The wearer of a wrist-driven hand closes it by pushing the remaining palm down on a hard slotted floor, with up to 70 N centred 43 mm ahead of the wrist axis. With x from that axis and y toward the thumb, the floor's rounded rear lip ends at x 13.5, and its side walls stand at y ±28 as far as x 50, then close in to y −11 and 24 at x 68; from the thumb side a raised corner reaches in to about y 24 at x 40, with its edges at 45°. The floor's slots, 5.6 × 1.8 mm, sit on a 6.5 mm grid with one at x 24.5, y −3.25 and should still air the skin; 20 pieces a year, soaked with sweat daily.

This piece takes the hand's whole driving force on bare skin, so it should cover as much floor as it can. Foam 2 mm thick, self-adhesive and cut from sheet, does it without taking much of the socket's height.

The outline runs from x 13.5 to 68 and is 46 mm wide. That gives about 2200 mm², so 70 N press with some 32 kPa. It starts where the rounded lip ends, so the foam lies flat. On the thumb side it steps in to y 15 between x 41 and 47, with 45° flanks that stay more than 5 mm off the raised corner. At the front its corners are cut to follow the closing walls.

Nine 4 mm vents go through it, in three rows of three at every second grid place. Each lies over the middle of a slot, so air passes through both.

The part in FreeCAD (millimetres):

```python
"""Palm pad. Sticks on the mesh, where the wearer's hand pushes"""

import FreeCAD as App
import Part
from FreeCAD import Vector

MESH_X = 18
MESH_PITCH = 6.5
MESH_COUNT = 8
LINER_T = 2
PALM_PAD = [(13.5, 23), (33, 23), (41, 15), (47, 15), (55, 23), (64, 23), (68, 14), (68, -8), (56, -23), (13.5, -23)]
PAD_VENT_D, PAD_VENTS = 4, [(row, column) for row in (1, 3, 5) for column in (1, 3, 5)]


def mesh_place(row, column):
    return MESH_X + row * MESH_PITCH, (column - (MESH_COUNT - 1) / 2) * MESH_PITCH


outline = Part.makePolygon([Vector(x, y, 0) for x, y in PALM_PAD + PALM_PAD[:1]])
pad = Part.Face(outline).extrude(Vector(0, 0, LINER_T))
vents = [Part.makeCylinder(PAD_VENT_D / 2, LINER_T + 2, Vector(*mesh_place(*vent), -1)) for vent in PAD_VENTS]

result = pad.cut(vents)
Part.show(result)
```
